Dirty water is sucked into a plastic tank, so the joint under its lift-off lid must not leak air.
- Lid: 364 × 156 mm in plan, with corner radii of 14 mm in front and 70 mm behind. Under its edge runs a flat-bottomed channel, from 2.2 to 5.7 mm inside the outline.
- Tank rim: flat, 3 mm wide, from 2.4 to 5.4 mm inside the same outline. Being moulded, it may wave by a few tenths.
- Nothing clamps the lid. Suction of up to 0.1 bar draws it down; with the blower off it only rests there.
- It must stay in the lid when that is lifted, and come out for washing.
- Dirty water, detergent.
- Yearly need: 1,000.

With no clamp, the seal has to close under the first breath of suction. Solid rubber would need too much force, so I use closed-cell foam, which is soft and does not soak up dirty water.

The ring is die-cut in one piece, so it has no joint to leak. It is 3.9 mm wide, 0.4 mm more than the lid's channel, which therefore holds it by friction and lets it be pulled out for washing.

It is 3 mm thick and drawn 0.9 mm into the rim when seated, or 30 %. That takes up a few tenths of waviness with plenty left over.

At full suction the lid is pressed down with about 0.052 m² × 10,000 Pa = 520 N. Over roughly 940 mm of rim, 3 mm wide, that is 0.18 MPa. The foam will flatten further than 30 % then, which tightens the joint. How well it recovers over the years has to be tested.

CAD program (CadQuery, mm):

```python
"""Waste gasket."""

import cadquery as cq

TUB_WALL = 3
TUB_HALF = 182
GASKET, SQUEEZE = 3, 0.9  # the suction draws a lid down onto its foam
WASTE = dict(front=82, back=238, front_radius=14, back_radius=70, top=454)
GASKET_INSETS = (2, 5.9)


def rim_z(tub):
    return tub["top"] - TUB_WALL - GASKET + SQUEEZE


def plate(tub, inset):
    """Gasket-thick plate of the tub's plan, with all edges moved inward by inset."""
    middle = (tub["front"] + tub["back"]) / 2
    return (
        cq.Workplane("XY", origin=(0, middle, rim_z(tub) - SQUEEZE))
        .rect(2 * (TUB_HALF - inset), tub["back"] - tub["front"] - 2 * inset)
        .extrude(GASKET)
        .edges("|Z").edges("<Y").fillet(tub["front_radius"] - inset)
        .edges("|Z").edges(">Y").fillet(tub["back_radius"] - inset)
    )


tub = WASTE

result = plate(tub, GASKET_INSETS[0]).cut(plate(tub, GASKET_INSETS[1]))
```
